Four servo motors sit in a painting robot's elbow housing, which is open on one side for service. Design the lid.

Datum: elbow axis at the housing's rim; x along the forearm, z up.
- Rim outline, corners as (x, z, radius): (−157, −125, 117), (19, −125, 87), (253, −2, 41), (253, 231, 47), (−157, 231, 69).
- The rim is 17 wide, with twelve M5 threads evenly spaced on a line 7 inside the outline, and a 1 mm gasket.
- One motor, 100 square, stands 17 out of the rim at the datum.
- Keep 140 clear inside for spare leads and hands; outside, stay within 180 of the rim.
- Slight inner air pressure, IP65, solvent, wiping.
- It rides on the moving arm, so mass counts.
- 200 a year.

A deep lid with an irregular outline suits a sand casting: one pattern gives the shape, and only the joint face, the holes and the screws' seats are machined. A356 keeps the load on the arm low.

The flange follows the housing's outline and is 7 mm thick, to press evenly on the gasket between screws. The dome starts 14 mm inside the edge. That leaves a ledge for the M5 heads, which bear on spots faced to 6 mm.

The dome's wall is 5 mm. It stands 159 mm from the flange's face, with 154 mm clear inside, so it meets the depth asked and passes far above the motor. Its sides lean inward by 5 mm in every 100, about 3°, so that it leaves the sand easily. The outer edge is rounded to 16 mm, which sheds paint and wipes clean.

The part in FreeCAD (millimetres):

```python
"""Elbow cover. Its flange lies on z = 0, which is the gasket's 1 mm out from the rim; z points out of the housing, and y is the brief's -z."""

import math
import FreeCAD as App
import Part
from FreeCAD import Vector

FOREARM_Y = -220
GASKET_T = 1
COVER_INSET, COVER_FLANGE = 14, 7
COVER_WALL = 5
HOUSING_RIM_Y = -110
HOUSING_END_Y = 50
DRAFT = 1.5
HOUSING_OUTLINE = [(-160, -128, 120), (20, -128, 90), (256, -4, 44), (256, 234, 50), (-160, 234, 72)]  # x, z, radius
CLEARANCE = {3: 3.4, 4: 4.5, 5: 5.5, 6: 6.6, 8: 9, 10: 11, 12: 13.5}
COUNTERBORE = {3: 6.5, 4: 8, 5: 10, 6: 11, 8: 15, 10: 18, 12: 20}


def outline(corners, z=0):
    """A wire at height z from corners (x, y, radius)."""
    arcs = []
    for before, here, after in zip([corners[-1], *corners], corners, [*corners[1:], corners[0]]):
        at, radius = Vector(here[0], here[1], z), here[2]
        a = (Vector(before[0], before[1], z) - at).normalize()
        b = (Vector(after[0], after[1], z) - at).normalize()
        half = a.getAngle(b) / 2
        middle = at + (a + b).normalize() * (radius / math.sin(half) - radius)
        arcs.append((at + a * (radius / math.tan(half)), middle, at + b * (radius / math.tan(half))))
    edges = []
    for (start, middle, end), following in zip(arcs, [*arcs[1:], arcs[0]]):
        edges.append(Part.Arc(start, middle, end).toShape())
        edges.append(Part.LineSegment(end, following[0]).toShape())
    return Part.Wire(edges)


def inset(corners, by, least=4):
    """The corners of a convex outline that runs anticlockwise, moved inward."""
    moved = []
    for before, here, after in zip([corners[-1], *corners], corners, [*corners[1:], corners[0]]):
        at = Vector(here[0], here[1], 0)
        a = (Vector(before[0], before[1], 0) - at).normalize()
        b = (Vector(after[0], after[1], 0) - at).normalize()
        at = at + (a + b).normalize() * (by / math.sin(a.getAngle(b) / 2))
        moved.append((at.x, at.y, max(here[2] - by, least)))
    return moved


def point_along(wire, fraction):
    """The point at a fraction of the wire's length."""
    distance = fraction * wire.Length
    for edge in wire.Edges:
        if distance <= edge.Length:
            return edge.valueAt(edge.getParameterByLength(distance))
        distance -= edge.Length


RIM_INSET = (HOUSING_RIM_Y - FOREARM_Y) * math.tan(math.radians(DRAFT))
SCREW_LINE = outline(inset(HOUSING_OUTLINE, RIM_INSET + 7))
HOUSING_SCREWS = [tuple(point_along(SCREW_LINE, k / 12))[:2] for k in range(12)]
ELBOW_COVER_OUTLINE = [(x, -z, r) for x, z, r in reversed(inset(HOUSING_OUTLINE, RIM_INSET))]
ELBOW_COVER_H = HOUSING_END_Y - HOUSING_RIM_Y - GASKET_T
ELBOW_COVER_SCREWS = [(x, -z) for x, z in HOUSING_SCREWS]


def elbow_dome(by):
    top = ELBOW_COVER_H - by
    dome = Part.makeLoft([outline(inset(ELBOW_COVER_OUTLINE, COVER_INSET + by + 0.05 * z), z) for z in (0, top)], True, True)
    return dome.makeFillet(16 - by, [e for e in dome.Edges if e.BoundBox.ZMin > top - 0.01])


def elbow_cover_casting():
    outer, inner = elbow_dome(0), elbow_dome(COVER_WALL)
    flange = Part.makeLoft([outline(inset(ELBOW_COVER_OUTLINE, 0.03 * z), z) for z in (0, COVER_FLANGE)], True, True)
    cover = flange.fuse(outer).removeSplitter()
    flange_top = [f for f in cover.Faces if abs(f.BoundBox.ZMin - COVER_FLANGE) < 0.01 and abs(f.BoundBox.ZMax - COVER_FLANGE) < 0.01][0]
    dome_foot = min(flange_top.Wires, key=lambda w: w.Length)
    cover = cover.makeFillet(2, dome_foot.Edges)
    return cover.cut(inner)


tools = []
for x, y in ELBOW_COVER_SCREWS:
    hole = Part.makeCylinder(CLEARANCE[5] / 2, COVER_FLANGE + 1, Vector(x, y, -1))
    spotface = Part.makeCylinder(COUNTERBORE[5] / 2, 2, Vector(x, y, COVER_FLANGE - 1))
    tools.append(hole.fuse(spotface))

result = elbow_cover_casting().cut(tools).removeSplitter()
Part.show(result)
```
